Design the vertical shaft that turns one blade of a mower at 3,600 rpm. z = 0 is the blade's upper face, positive up.

- Blade: 372 long, 4 thick, with a 16.3 mm centre hole and two 9 mm holes 42 apart. It is changed from below with a spanner.
- Two ball bearings, 25 × 52 × 15, lie in a housing from z = 12 to 56, with a spacer between their inner rings. The outer rings are pressed in the housing.
- Pulley: 20 mm bore with a keyway for a 6 × 6 key, from z = 56 to 74. It is held from above by a washer and an M8 screw, and must clamp the inner rings.
- Torque up to 29 N m, when one blade takes the engine's whole peak. Belt pull up to 1,220 N at z = 71, when the other blade takes that peak and both belt runs at this shaft are tight.
- Stones strike the blade; wet clippings surround it.
- 600 a year.

The blade must run true and take knocks, so its seat and both bearing seats are turned on one shaft of C45. A flange of 60 × 10 mm carries the blade. A 16 mm pilot, 3 mm long, centres it, and two M8 threads at 42 mm hold it. The pilot is shorter than the blade is thick, so it doesn't stand out below.

Above the flange a 32 mm shoulder ends at z = 12 and meets the lower inner ring. The journal is 25.01 mm for a light press fit. It stops at 55.5, half a millimetre under the bearing's face, so the pulley presses on the ring. The 20 mm end also stops 0.5 mm below the pulley's top, and one M8 screw clamps pulley, rings and spacer against the shoulder.

The belt bends the 20 mm step with 1,220 × 15.5 = 18.9 N m, only 24 MPa. The key seat is 14 mm long and 3.5 mm deep. Zinc plating protects the rest, with the fits masked.

CAD program (FreeCAD, mm):

```python
"""Spindle. z = 0 is the face that the blade lies on."""

import FreeCAD as App
import Part
from FreeCAD import Vector

SIDES = (-1, 1)  # the two blade screws, at -x and +x
SPINDLE_THREAD = (8, 18)
JOURNAL_OVER = 0.01
BLADE_Z = 150
BLADE_T = 4
BLADE_SCREWS = 42
BLADE_PILOT = 16
SPINDLE_BEARING = (25, 52, 15)  # 6205
SPINDLE_FLANGE_D, SPINDLE_FLANGE_T, PULLEY_BORE = 60, 10, 20
HOUSING_Z = 166
HOUSING_L = 44
PULLEY_Z = HOUSING_Z + HOUSING_L
PULLEY_HUB = 18
SPINDLE_KEY = PULLEY_Z + PULLEY_HUB / 2 - 0.5 - BLADE_Z - BLADE_T


def half_section(*points):
    """The (r, z) outline of a round piece, to be revolved about z."""
    outline = [Vector(r, 0, z) for r, z in points]
    return Part.Face(Part.makePolygon(outline + outline[:1]))


def key_seat(shaft, width, depth, length, z):
    """A milled seat for a round-ended key on the +x side of a shaft."""
    x, r = shaft / 2 - depth, width / 2
    low, high = z - length / 2 + r, z + length / 2 - r
    a, b = Vector(x, -r, low), Vector(x, r, low)
    c, d = Vector(x, r, high), Vector(x, -r, high)
    outline = Part.Wire([
        Part.Arc(a, Vector(x, 0, low - r), b).toShape(),
        Part.LineSegment(b, c).toShape(),
        Part.Arc(c, Vector(x, 0, high + r), d).toShape(),
        Part.LineSegment(d, a).toShape(),
    ])
    return Part.Face(outline).extrude(Vector(2 * depth, 0, 0))


shoulder = HOUSING_Z - BLADE_Z - BLADE_T
step, top = shoulder + HOUSING_L - 0.5, shoulder + HOUSING_L + PULLEY_HUB - 0.5
journal, end, pilot = (SPINDLE_BEARING[0] + JOURNAL_OVER) / 2, PULLEY_BORE / 2 - 0.01, BLADE_PILOT / 2
spindle = half_section((0, -3), (pilot - 0.5, -3), (pilot, -2.5), (pilot, 0), (SPINDLE_FLANGE_D / 2, 0), (SPINDLE_FLANGE_D / 2, SPINDLE_FLANGE_T), (16, SPINDLE_FLANGE_T), (16, shoulder),
                       (journal, shoulder), (journal, step - 0.5), (journal - 0.5, step), (end, step), (end, top - 0.5), (end - 0.5, top), (0, top)).revolve(Vector(0, 0, 0), Vector(0, 0, 1), 360)
for e in SIDES:
    spindle = spindle.cut(Part.makeCylinder(8 / 2, SPINDLE_FLANGE_T, Vector(e * BLADE_SCREWS / 2, 0, 0)))  # M8
spindle = spindle.cut(Part.makeCylinder(SPINDLE_THREAD[0] / 2, SPINDLE_THREAD[1], Vector(0, 0, top - SPINDLE_THREAD[1])))
spindle = spindle.cut(key_seat(PULLEY_BORE, 6, 3.5, 14, SPINDLE_KEY))

result = spindle
Part.show(result)
```
